A flat light sensor has to look across a conveyor at the load from above its front plate, and 400 brackets a year hold it there. The datum is a pair of M3 threads in the plate's level top, 16 mm apart and 12 mm behind its front face, which the bracket may not pass; the sensor's underside belongs 40 mm higher, with its own two M3 through holes, also 16 mm apart, 29 mm further back. The sensor is 11 mm thick and weighs little, but somebody may tug its lead with 20 N, and the hall is dry.

The sensor sits higher and further back than its fixing, so a Z with two bends fits: foot, upright, shelf. I laser cut it from 3 mm stainless, 28 mm wide, which leaves metal outside the two screws.

A tug of 20 N at 40 mm bends the upright with 0.8 N m, about 19 N/mm² in this section, so it will not be pulled out of aim. The thickness also gives six turns of M3 thread in the shelf. The sensor is then screwed down from above without loose nuts.

The foot has plain 3.4 mm holes and ends 9 mm ahead of them, 3 mm behind the plate's face. The shelf's threads are tapped after folding, and the small piece is tumbled to take off its burrs.

CAD program (CadQuery, mm):

```python
"""Light sensor bracket. z = 0 is the plate's top; y runs backward from the upright's front face, 15 mm behind the plate's two threads."""

import cadquery as cq

FRAME_T = 3.04
CLEAR = {3: 3.4, 4: 4.5, 5: 5.5, 6: 6.6, 8: 9}  # ISO 273 clearance holes
PLATE_Y = (-232, 416)
PLATE_Z = (320, 516)
EYE_Z = 556
EYE_BRACKET_W = 28
EYE_FOOT = 24
EYE_SHELF = 22
EYE_SCREWS = 16
EYE_Y = PLATE_Y[0] + 3 + EYE_FOOT

EYE_FOOT_Y = EYE_Y - EYE_FOOT + 9

high = EYE_Z - PLATE_Z[1] - FRAME_T
top = high + FRAME_T
section = [
    (-EYE_FOOT, 0),
    (FRAME_T, 0),
    (FRAME_T, high),
    (EYE_SHELF, high),
    (EYE_SHELF, top),
    (0, top),
    (0, FRAME_T),
    (-EYE_FOOT, FRAME_T),
]
bracket = cq.Workplane("YZ").polyline(section).close().extrude(EYE_BRACKET_W / 2, both=True)

# each bend has an inner radius of FRAME_T
for y, z, radius in [
    (0, FRAME_T, FRAME_T),
    (FRAME_T, 0, 2 * FRAME_T),
    (FRAME_T, high, FRAME_T),
    (0, top, 2 * FRAME_T),
]:
    bracket = bracket.edges(cq.selectors.NearestToPointSelector((0, y, z))).fillet(radius)

bracket = (
    bracket
    .copyWorkplane(cq.Workplane("XY", origin=(0, EYE_FOOT_Y - EYE_Y, FRAME_T)))
    .rarray(EYE_SCREWS, 1, 2, 1)
    .hole(CLEAR[3])
    .copyWorkplane(cq.Workplane("XY", origin=(0, EYE_SHELF - 8, top)))
    .rarray(EYE_SCREWS, 1, 2, 1)
    .hole(3)
)

result = bracket
```
